Our waste carboy has a screw cap, and lines that turned with the cap would twist. So the cap is a collar, and you design the insert that stands still in it and stays captive when the cap is off. Datum is the cap's outer top face. Its roof is 5 mm thick with a 40.6 mm hole; below it the thread's crests leave 48.7 mm. The carboy's rim comes up to 9 mm below datum and holds the insert against the roof. Four waste lines and one vent connect from above by 1/4-28 flat-bottom fittings, 9 mm across, 9.5 mm deep. A level probe screws in centrally from below with an M10 x 1 thread 15 mm long; its shoulder is 14 mm across. The carboy is vented, so there is no pressure, but everything meets DMF and piperidine. One for each of 150 machines a year.

PP stands the waste and turns well from bar; the ports follow on the mill.

The insert goes in from below, through the cap's thread. Its flange is 48 mm across, so it passes the crests with 0.35 mm all round, and 4 mm thick, which fills the space between roof and rim. The 40 mm boss turns freely in the cap's hole and stands 6 mm proud. Just above the roof it has a groove for a standard 40 x 1.75 circlip. The groove starts 0.2 mm above the roof, so the cap can still turn.

Total height is 15 mm, the length of the probe's thread, and the probe's shoulder stops on the underside.

Five ports stand 72° apart at 14 mm radius, 16 mm from each other, which leaves room for fingers on the fittings. They keep 1.6 mm of wall to the circlip's groove, enough without pressure. Passages of 3.3 mm run right through, clear of the probe.

CAD program (CadQuery, mm):

```python
"""Waste insert."""

import math
import cadquery as cq


def polar(r, angle):
    return r * math.cos(math.radians(angle)), r * math.sin(math.radians(angle))


PORT_D = 6.35
PORT_CORE = 5.5
PORT_THREAD = 7
PORT_DEPTH = 9.5
UNION_D = 10
PASSAGE_D = 3.3
WASTE_ROOF = 5
WASTE_INSERT_R, WASTE_BOSS_R, WASTE_TOP, WASTE_INSERT_H = 24, 20, 6, 15  # a circlip keeps the ported insert, round which the cap turns
CIRCLIP_GROOVE = 37.5
CIRCLIP_SLOT = 1.85
CIRCLIP_Z = 0.2
WASTE_PORTS = [polar(14, angle) for angle in range(45, 405, 72)]  # four lines in; the last vents the carboy to the fume hood
PROBE = (0, 0)

low, boss = WASTE_TOP - WASTE_INSERT_H, WASTE_BOSS_R
groove = [(boss, CIRCLIP_Z), (CIRCLIP_GROOVE / 2, CIRCLIP_Z), (CIRCLIP_GROOVE / 2, CIRCLIP_Z + CIRCLIP_SLOT), (boss, CIRCLIP_Z + CIRCLIP_SLOT)]

result = (
    cq.Workplane("XZ")
    .polyline([(0, low), (WASTE_INSERT_R, low), (WASTE_INSERT_R, -WASTE_ROOF), (boss, -WASTE_ROOF), *groove, (boss, WASTE_TOP - 0.5), (boss - 0.5, WASTE_TOP), (0, WASTE_TOP)])
    .close()
    .revolve(360, (0, 0, 0), (0, 1, 0))
    .copyWorkplane(cq.Workplane("XY", origin=(0, 0, WASTE_TOP)))
    .pushPoints(WASTE_PORTS)
    .cboreHole(PORT_CORE, PORT_D, PORT_THREAD, PORT_DEPTH)
    .pushPoints(WASTE_PORTS)
    .hole(PASSAGE_D)
    .pushPoints([PROBE])
    .hole(UNION_D)
)
```
